- Turns a piston rod's stroke into a jaw's sideways stroke in an air gripper.
- Datum: pivot axis, along y; x toward the rod, z toward the jaws. The pivot is a fixed 2.97 mm pin with a 0.6 mm lead-in at the end that goes in first.
- Input: a 3 mm cross pin at x = 10, moving ±2.3 mm in z, with 110 N. It reaches y = ±4 through a tang 3.6 mm thick. An identical lever, facing this one, uses the pin's other half.
- Output: a 3 mm pin at z = 9, moving ±2.07 mm in x, with 122 N.
- Two sliding plates flank the lever, 10.92 mm apart when centred in their channel.
- Floor at z = −6.5; ceiling at z = 11.5.
- Before the pivot pin goes in, the lever must stand on the floor with its bore within 1 mm of the axis.
- Greased; up to 20 cycles a minute; 2,000 a year.

The input and output pins move in straight lines while the lever swings 13° either way, so each arm ends in an open fork that lets its pin slide. The gaps are 3.04 mm, ground, for little lost motion.

The inner fork is 3.6 mm wide and stepped to one side. It clears the tang by 0.05 mm and leaves the other half of the pin to the facing lever. About 1.85 mm of pin length then carries 110 N, some 1,200 MPa of contact pressure, which needs a hard skin on a tough core: 16MnCr5, milled from both sides, case hardened and ground. The upper fork keeps the full 10.9 mm width.

That width also holds the sliding plates to their walls. A heel down to z = −6 stands the lever close to its axis at assembly, and 0.5 mm chamfers in the bore, with the pivot pin's 0.6 mm lead-in, let the pin catch a bore up to 1.1 mm off.

The part in build123d (millimetres):

```python
"""Lever. Bell crank: the upper fork takes a jaw's link pin, the stepped inner fork the plunger pin."""

from build123d import *

CHANNEL_W = 17
MOUTH = 0.3  # lead-in chamfer of holes and slots
HINGE_X = 10
LINK_ARM = 9
HINGE_HOLE_D = 3
LINK_PIN_D = 3
PLUNGER_PIN_D = 3
JAW_W = CHANNEL_W - 0.08  # ground; its nickel leaves 0.07 of play between the channel's lapped walls, which the mounting screws draw inward
LEG_T = 3
JAW_INSIDE = JAW_W - 2 * LEG_T
LEVER_W = JAW_INSIDE - 0.02  # ground; it holds the two jaws' plates against their walls
LEVER_TOP, LEVER_BOTTOM = 10.5, -3.5
LEVER_BACK = [(-2.8, LEVER_TOP), (-4.2, 8.8), (-4.5, 7), (-4, -0.5), (-4.5, LEVER_BOTTOM)]
HUB_FACE, FORK_TOP = 4, 3.5
FORK_TIP, FORK_W, FORK_FILLET, STEP_FILLET = 12, 3.6, 1.5, 0.5
FORK_PLAY, FORK_ROOT = 0.04, 0.2  # play across a fork, and room behind its pin at mid-stroke
PIVOT_MOUTH = 0.5
HEEL_Z, HEEL_HALF, HEEL_ROOT, HEEL_FILLET = -6, 1.2, 3.2, 3.5  # the foot that it stands on at assembly
LEVER_OUTLINE = [(FORK_TIP, LEVER_BOTTOM), (FORK_TIP, FORK_TOP), (HUB_FACE, FORK_TOP), (HUB_FACE, LEVER_TOP), *LEVER_BACK,
                 (-HEEL_HALF, HEEL_Z), (HEEL_HALF, HEEL_Z), (HEEL_ROOT, LEVER_BOTTOM)]
INNER_FORK = (0, HINGE_X - FORK_ROOT, FORK_TIP, PLUNGER_PIN_D + FORK_PLAY)
UPPER_FORK = (90, LINK_ARM - FORK_ROOT, LEVER_TOP, LINK_PIN_D + FORK_PLAY)


def facing(origin, normal):
    """A place on a face, with z pointing out of the metal."""
    return Plane(origin, z_dir=normal).location


def chamfered_hole(d, depth, mouth=MOUTH):
    CounterSinkHole(d / 2, d / 2 + mouth, depth, counter_sink_angle=90)


with BuildPart() as lever:
    with BuildSketch(Plane.XZ) as profile:
        with BuildLine():
            Polyline(LEVER_OUTLINE, close=True)
        make_face()
        fillet(profile.vertices().sort_by_distance((HUB_FACE, FORK_TOP))[0], FORK_FILLET)
        fillet(profile.vertices().sort_by_distance((HEEL_ROOT, LEVER_BOTTOM))[0], HEEL_FILLET)

        # Fork gaps with lead-ins at their mouths
        for angle, root, tip, gap in (INNER_FORK, UPPER_FORK):
            with PolarLocations(tip, 1, angle):
                SlotCenterToCenter(2 * (tip - root), gap, mode=Mode.SUBTRACT)
                RegularPolygon(gap / 2 + MOUTH, 4, mode=Mode.SUBTRACT)
    extrude(amount=LEVER_W / 2, both=True)

    # The inner fork passes beside the plunger's tang
    with BuildSketch():
        with Locations((HUB_FACE, LEVER_W / 2 - FORK_W)):
            RectangleRounded(FORK_TIP, LEVER_W, STEP_FILLET, align=(Align.MIN, Align.MAX))
    extrude(amount=LEVER_TOP, both=True, mode=Mode.SUBTRACT)

    with Locations([facing((0, side * LEVER_W / 2, 0), (0, side, 0)) for side in (-1, 1)]):
        chamfered_hole(HINGE_HOLE_D, LEVER_W / 2, PIVOT_MOUTH)

result = lever.part
```
